Each robot gripper has two of these, 6,000 a year. The piece holds a rubber pad against the work and hangs on two pairs of links that keep it parallel.

Datum is the inner pivot; x runs toward the tip and y away from the work. The second pivot is at x = −9, y = 12. Both have a pressed-in steel bush, 5.5 mm outside and 10 long, and the link plates' inner faces are 10.2 apart. The pad is 22 × 9 mm and 2 thick, centred at x = 21, and its gripping face must lie at y = −7 so that the pads just meet when shut.

The work pushes back with up to 139 N at the pad's middle. The tip should end before x = 40. It will rub against parts all day.

Everything lies in one plane, so the finger is a flat outline cut by laser from 9.53 mm 6061-T6 plate. That thickness fits between the links and backs the whole pad. The two eyes are finished in a jig to 5.48 mm, because a laser cut is too rough for a press fit and their spacing keeps the finger parallel.

The gripping edge runs straight at y = −5, which with the 2 mm pad gives −7, and ends at x = 34, 2 mm past the pad. The back tapers from 13 mm of depth at x = 8 to 9 at the tip. Bending is worst at the inner eye: 139 × 21 = 2,900 N mm on about 320 mm³, or 9 MPa, so strength is ample.

The outline's corners are rounded by 2 mm for people's hands. That alone would leave the laser's sharp edges round both faces, so these are broken by 0.2 mm before anodising, which still leaves 9.13 mm of width under the pad.

Hard anodising takes the rubbing. The eyes are plugged for it: a coat 0.05 mm thick grows by half of that on each wall, which would narrow them from 5.48 to 5.43 mm and squeeze the bushes onto their pins.

CAD program (CadQuery, mm):

```python
"""Finger."""

import cadquery as cq

TIGHT = 0.02  # interference of a press fit
INNER_PIVOT, OUTER_PIVOT = (17, 49), (29, 40)
FINGER_T = 9.53
FINGER_L = 34
FINGER_EYE = 5
EDGE_BREAK = 0.2  # round both faces, for people's hands; the pad needs 9 of the width
BUSH_D = 5.5

FINGER_EYES = [(0, 0), (OUTER_PIVOT[1] - INNER_PIVOT[1], OUTER_PIVOT[0] - INNER_PIVOT[0])]


def make_finger():
    """Lies along x from its inner pin, and grips toward -y."""
    (x, y), e = FINGER_EYES[1], FINGER_EYE
    return (
        cq.Workplane("XY")
        .polyline([(-e + 1, -e), (FINGER_L, -e), (FINGER_L, 4), (8, 8), (x + 3, y + e + 0.5), (x - e, y + e + 0.5), (x - e, y - 3)])
        .close()
        .extrude(FINGER_T)
        .edges("|Z")
        .fillet(2)
        .faces("|Z")
        .edges()
        .chamfer(EDGE_BREAK)
        .faces(">Z")
        .workplane(origin=(0, 0, 0))
        .pushPoints(FINGER_EYES)
        .hole(BUSH_D - TIGHT)
    )


result = make_finger()
```
